A cabinet door turns on upright pins hidden inside its folded edge. This bracket ties a pin to the body. Take the pin axis as datum.

The body's face is 16 mm behind the axis. On it, toward the cabinet's middle, a rain gutter starts 34 mm from the axis; its lip stands 19.6 mm off the face and comes back to 23 mm from the axis. Behind the face, a 40 mm high rail end stiffens the body from 3 to 18 mm from the axis, on the same side.

The pin is 12 mm in diameter. The door's edge lies on the side away from the gutter, its inner face 7.8 mm from the axis and its tip 11 mm behind it. Over 112° of opening the edge swings round behind the pin toward the gutter.

A gust puts 0.8 kN sideways on the pin, just above the bracket. Outdoors; 8,000 a year.

The door's edge swings through the space straight behind the pin, so the bracket must go round it. It leaves the body 22.5 mm to the side of the axis, bends through 90° and comes back to the pin. At 112° the edge lies in the hollow of the bend with about 2.8 mm to spare. The outer curve, in turn, clears the gutter's lip.

It is 40 mm high, like the rail end behind the face. The steel is S355, 4.8 mm thick. The load acts up to 27.6 mm from the root: 800 × 27.6 / 151 mm³ = 146 MPa, spread over the full height. The pull comes in above the top, so the upper edge sees more. In 3.4 mm steel the same sum gives about 280 MPa, too near yield.

The quantity pays for a small progressive die. The 9 mm inside radius is gentle on the steel. The bracket is powder coated with the body.

The model, in FreeCAD:

```python
"""Hinge hook. Stands on the jamb between the gutter and a depth rail's end, and reaches round the door's edge to the pin on z."""

import FreeCAD as App
import Part
from FreeCAD import Vector

T4, R4 = 4.76, 9  # thickness, 3/16 inch, and inside bend radius
DEPTH = 600
RAIL_H = 40
HINGE_X = 316
HOOK_BACK = 22.5
PIN_D = 12

x_end = DEPTH / 2 - HINGE_X
y_out = -HOOK_BACK - T4 / 2
y_in = -HOOK_BACK + T4 / 2
z_low = -RAIL_H / 2

# the bend, inside and outside
bend = Vector(-R4, y_in + R4, z_low)
inside = Part.makeCircle(R4, bend, Vector(0, 0, 1), 270, 360)
outside = Part.makeCircle(R4 + T4, bend, Vector(0, 0, 1), 270, 360)

profile = Part.Wire([
    Part.makeLine(Vector(x_end, y_out, z_low), Vector(bend.x, y_out, z_low)),
    outside,
    Part.makeLine(Vector(T4, bend.y, z_low), Vector(T4, -PIN_D / 2, z_low)),
    Part.makeLine(Vector(T4, -PIN_D / 2, z_low), Vector(0, -PIN_D / 2, z_low)),
    Part.makeLine(Vector(0, -PIN_D / 2, z_low), Vector(0, bend.y, z_low)),
    inside,
    Part.makeLine(Vector(bend.x, y_in, z_low), Vector(x_end, y_in, z_low)),
    Part.makeLine(Vector(x_end, y_in, z_low), Vector(x_end, y_out, z_low)),
])

result = Part.Face(profile).extrude(Vector(0, 0, RAIL_H))
Part.show(result)
```
